The upper end of a hardened Ø1.2 gear pin in a micro servo needs a support in the aluminium cover, and the gear on that pin needs a stop. Measured upward from the roof's underside, the cover has a Ø2.5 H7 seat 1.1 deep, only 0.75 from a ball bearing's seat; the pin, already fixed below, enters as the cover is lowered and ends at 1.0 with a 0.15 chamfer; the gear's flat end, Ø3.18 outside, must be stopped at −0.25. At stall the pin pushes sideways with about 160 N, hardest at the mouth; in normal running the greased gear turns at up to 360 rpm. Plan for 10,000 a year.

Spread evenly over about 0.9 of pin, 160 N on Ø1.2 is 150 MPa, and at the mouth it is several times that. Bare aluminium would give way there. Phosphor bronze bears it, rubs well against a steel gear, and passes the load on over more than twice the diameter. It is a plain round part, so it is turned from bar.

The length is 1.35: 1.1 in the seat and 0.25 standing out, with the end face as the gear's stop. The outside is Ø2.515, held to ±0.003. The H7 seat may be up to 0.01 wider than 2.5, so the press is 0.002 to 0.018. It is kept this light because a tighter one would push the thin wall toward the bearing.

The pin has to slide in blind when the cover goes on. The bore is therefore made Ø1.22: 0.01 to slide, and 0.01 kept for the press, which takes back 0.007 at most. A 0.2 countersink at the stop face finds the pin, and a 0.15 chamfer at the other end starts the bush in its seat.

The model, in build123d:

```python
"""Cover bush, drawn upside down: it hangs from its stop face at z = 0, and the roof's underside is at z = -0.25.

The heights among the constants are measured upward from the floor of the gear room, 6.2 below the roof's underside.
"""

from build123d import *

FINE_LEAD_IN = 0.15
CENTRE_PIN_D = 1.2
PIN_TOP, PIN_MOUTH = 7.2, 0.2
PIN_SLIDE = 0.01
END_PLAY, GEAR_FLOAT = 0.1, 0.15  # along the axis: of the output and over the pins' tips; of the gears on their pins
PIN_SEAT_TOP = PIN_TOP + END_PLAY
BUSH_D = 2.5
BUSH_TOP = 0.45
COVER_BUSH_PRESS = 0.015
BUSH_CLOSES = 0.01  # kept for the press, which narrows the cover bush's bore by 0.007 at most
WHEEL_A_T = 0.6
WHEEL_C_T = 1.2
PROUD = 0.1  # a pinion's ends are its ground thrust faces: the stub stands out of the wheel, and a plain collar out of the teeth
PINION_A_FACE = 1.1
PINION_C_FACE = 2.05
WHEEL_A_Z = BUSH_TOP + PROUD
PINION_A_Z = WHEEL_A_Z + WHEEL_A_T
WHEEL_C_Z = PINION_A_Z + PINION_A_FACE + 2 * PROUD + PINION_C_FACE
THRUST_TOP = WHEEL_C_Z + WHEEL_C_T + PROUD + GEAR_FLOAT
COVER_BUSH_L = PIN_SEAT_TOP - THRUST_TOP
HANGING = (Align.CENTER, Align.CENTER, Align.MAX)


def edges_at(part, z):
    return part.edges().filter_by_position(Axis.Z, z - 0.001, z + 0.001).filter_by(Plane.XY)


length = COVER_BUSH_L
press = COVER_BUSH_PRESS
bore_d = CENTRE_PIN_D + PIN_SLIDE + BUSH_CLOSES
mouth = PIN_MOUTH

with BuildPart() as part:
    Cylinder((BUSH_D + press) / 2, length, align=HANGING)
    chamfer(edges_at(part, -length), FINE_LEAD_IN)
    CounterSinkHole(bore_d / 2, bore_d / 2 + mouth, length, 90)

result = part.part
```
